For the foot of a plunger in a forklift's lift cylinder:

- It keeps the plunger central in the barrel, and ends the stroke by meeting the gland.
- Barrel bore 55 mm; plunger 45 mm, with an M12 thread 25 mm deep in its foot.
- Gland: flat lower face with a 46 mm opening.
- Oil comes from below and must also fill and leave the space round the plunger, at 50 mm/s.
- At proof pressure, 13 MPa, the plunger pushes 20.7 kN against the end stop.
- Always in oil; it may rub on the steel bore.
- The plunger's sealing surface must not be cut or welded.
- 200 a year.

Ductile iron runs well on a steel bore in oil and withstands the knock at the stroke's end. The ring is turned from continuous-cast bar, 54.4 mm across, so it has 0.6 mm of play, and 37 mm long to keep it from tilting.

An M12 x 40 screw from below holds it and leaves the plunger's surface untouched. The head sinks into a 20 mm counterbore, and 20 mm of thread enters the plunger.

Oil passes through three 6 mm holes. The plunger would cover most of them, so it stands on a 28 mm boss, 3 mm high, and the oil escapes under its edge. At 50 mm/s it flows through the holes at 785 x 50 / 85 = 460 mm/s.

At the end stop the ring bears on 660 mm²: 20.7 kN gives 31 MPa. The screw's 84 mm² sees about 245 MPa. The ring's underside is hollowed by 2 mm.

The model, in FreeCAD:

```python
"""Side guide."""

import math

import FreeCAD as App
import Part
from FreeCAD import Vector

Z = Vector(0, 0, 1)

GUIDE_H = 37
GUIDE_BOSS = 3
GUIDE_SINK = 20
GUIDE_BORE = 12.2
GUIDE_HOLLOW = 2

tube, wall = 65, 5
bore = tube - 2 * wall


def turned(profile):
    """Revolves a profile of (diameter, z) about Z."""
    points = [Vector(d / 2, 0, z) for d, z in profile]
    face = Part.Face(Part.makePolygon(points + points[:1]))
    return face.revolve(Vector(0, 0, 0), Z, 360)


def circle_of(d, count, start=0):
    """Points (x, y) evenly spaced on a pitch circle."""
    angles = [math.radians(start + 360 * k / count) for k in range(count)]
    return [(d / 2 * math.cos(a), d / 2 * math.sin(a)) for a in angles]


def guide_holes():
    """They let the oil past."""
    return [Part.makeCylinder(6 / 2, GUIDE_H, Vector(x, y, GUIDE_HOLLOW - 1), Z) for x, y in circle_of(bore - 15, 3)]


d, top, hollow = bore - 0.6, GUIDE_H + GUIDE_BOSS, bore - 8
part = turned([(20, GUIDE_HOLLOW), (hollow, GUIDE_HOLLOW), (hollow, 0), (d - 2, 0), (d, 1), (d, GUIDE_H), (28, GUIDE_H), (28, top),
               (GUIDE_BORE, top), (GUIDE_BORE, GUIDE_SINK), (20, GUIDE_SINK)])

result = part.cut(guide_holes())
Part.show(result)
```
